A robot's hollow head hangs on a single upright post inside it. The post is only 8 mm wide, so something must spread the hold.

- Datum: the post's flat rear edge, 56 mm high. It has two M4 threads, 36 mm apart, one above the other.
- The head shell comes on from behind. Four bosses, 10.6 mm across, rest on this part in a pattern 48 mm wide and 36 mm high, centred on the M4 threads. An M3 screw comes through each.
- Nothing may stand out where the shell comes on.
- Head and headdress together: up to 1 kg, shaken at 3 g, with their weight up to 80 mm away.
- The head comes off for repair, so the threads are used again and again.
- One per robot, 500 robots a year.

Shaking gives 30 N at 80 mm, or 2.4 N m. Sideways, over half the post's 8 mm width, that pulls each of the two M4 screws with 300 N, still little for them, so strength decides nothing here. The threads and the screw heads do.

I take a flat 6061 plate, 6 mm thick. That gives the M3 threads two diameters of grip, enough for repeated use in aluminium. It also lets the M4 heads sink flush, 2.2 mm deep, with 3.8 mm left under them, so the rear face stays clear for the shell.

The outline is a rectangle of 62 × 50 mm with 7 mm corners, each centred on its M3 hole. Every boss, 5.3 mm in radius, thus rests fully on metal, and nothing is carried beyond that. A flat part like this is laser-cut; holes, countersinks and threads follow in a jig, which places both patterns relative to each other.

The model, in FreeCAD:

```python
"""Head plate. y points back and z up; the post's rear edge lies at y = 48, and the middle between its two M4 threads at x = 0, z = 538."""

import FreeCAD as App
import Part
from FreeCAD import Vector

CLEAR = {2: 2.4, 2.5: 2.9, 3: 3.4, 4: 4.5, 5: 5.5}
SUNK_HEAD = 2.24  # ISO 10642 head, in diameters
HEAD_SEAT, HEAD_Z, HEAD_PLATE, HEAD_HOLES = 54, 538, (62, 50), (48, 36)
FRAME_T = 6

BACKWARD = Vector(0, 1, 0)


def drilled(places, d, length):
    return [Part.makeCylinder(d / 2, length, p, -BACKWARD) for p in places]


def countersunk(places, m, length):
    head, clear = SUNK_HEAD * m, CLEAR[m]
    depth = (head - clear) / 2
    tools = []
    for p in places:
        cone = Part.makeCone(head / 2, clear / 2, depth, p, -BACKWARD)
        shank = Part.makeCylinder(clear / 2, length - depth, p - BACKWARD * depth, -BACKWARD)
        tools.append(cone.fuse(shank))
    return tools


def four(centre, pitch):
    return [(centre[0] + i * pitch[0] / 2, centre[1] + k * pitch[1] / 2) for i in (-1, 1) for k in (-1, 1)]


HEAD_POSTS = four((0, HEAD_Z), HEAD_HOLES)


def head_plate_screws(y):
    return [Vector(0, y, HEAD_Z + k * HEAD_HOLES[1] / 2) for k in (-1, 1)]


def head_screws(y):
    return [Vector(x, y, z) for x, z in HEAD_POSTS]


width, height = HEAD_PLATE
plate = Part.makeBox(width, FRAME_T, height, Vector(-width / 2, HEAD_SEAT - FRAME_T, HEAD_Z - height / 2))
plate = plate.makeFillet(7, [e for e in plate.Edges if e.BoundBox.YLength > FRAME_T / 2])
for tool in countersunk(head_plate_screws(HEAD_SEAT), 4, FRAME_T):
    plate = plate.cut(tool)
for tool in drilled(head_screws(HEAD_SEAT), 3, FRAME_T):  # tapped
    plate = plate.cut(tool)

result = plate
Part.show(result)
```
